- Passes torque from an input shaft to a cam whose axis may lie up to 0.2 mm off the shaft's.
- Datum: end face of the shaft's tongue, z = 0, z toward the cam.
- Shaft's tongue: horizontal, 9.985 wide, 2 high, on a body Ø15.
- Cam's tongue: upright, same width, height and body. Its end face lies at z = 1.7 when the cam is as far away as it can go; 0.2 of that is to remain as end play.
- Both tongues are steel. A nose Ø7.6 on the shaft passes through the middle.
- 0.43 N m peak, 7,300 rpm, sliding in grease.
- Play at each tongue sets the gearhead's backlash after 100:1 reduction. Keep the total under 20 arc seconds.
- 500 a year.

Two crossed grooves let the disc slide along one tongue and the cam along the other, while the angle stays fixed. Phosphor bronze runs well on greased steel. The disc is turned, parted off and faced, then grooved across each face.

- It is 15 across, like both bodies, with an 8 mm bore that clears the nose by 0.2.
- The web is 1.5 thick, which leaves the 0.2 end play. Each groove is 1.8 deep, less than the tongue's 2, so the disc bears on its web and its rim stays clear.
- The grooves are 10 wide, each flank within ±0.01. That alone could leave a tongue tight, so discs are gauged and paired to 0.010 to 0.020 of play.
- At 0.020 the two tongues turn 2 x 0.01 / 5.6 = 3.6 mrad each way. After 100:1 that is ±7 arc seconds, or 15 in total.

The part in build123d (millimetres):

```python
"""Oldham disc. z = 0 is its face toward the cam, and z points toward the shaft, opposite to the brief's z; y is up."""

from build123d import *

EDGE = 0.3
CAM_BORE = 8
OLDHAM_D, OLDHAM_WEB, OLDHAM_GROOVE_W, OLDHAM_GROOVE_DEPTH = 15, 1.5, 10, 1.8
OLDHAM_T = OLDHAM_WEB + 2 * OLDHAM_GROOVE_DEPTH


def half_section(*corners):
    """Half of a turned section. A corner is (diameter, z), or (diameter, z, chamfer or fillet, size)."""
    with BuildSketch(Plane.XZ) as section:
        with BuildLine():
            Polyline([(d / 2, z) for d, z, *_ in corners], close=True)
        make_face()
        for d, z, finish, size in sorted((corner for corner in corners if len(corner) == 4), key=lambda corner: corner[3]):
            finish(section.vertices().sort_by_distance((d / 2, z))[0], size)
    return section.sketch


def oldham_disc_section():
    return half_section((CAM_BORE, 0), (OLDHAM_D, 0), (OLDHAM_D, OLDHAM_T), (CAM_BORE, OLDHAM_T))


with BuildPart() as disc:
    revolve(oldham_disc_section(), Axis.Z)
    for z, angle in ((0, 90), (OLDHAM_T, 0)):
        with Locations((0, 0, z)):
            Box(2 * OLDHAM_D, OLDHAM_GROOVE_W, 2 * OLDHAM_GROOVE_DEPTH, rotation=(0, 0, angle), mode=Mode.SUBTRACT)
    lips = disc.edges().filter_by(GeomType.LINE).group_by(Axis.Z)
    chamfer(lips[0] + lips[-1], EDGE)

result = disc.part
```
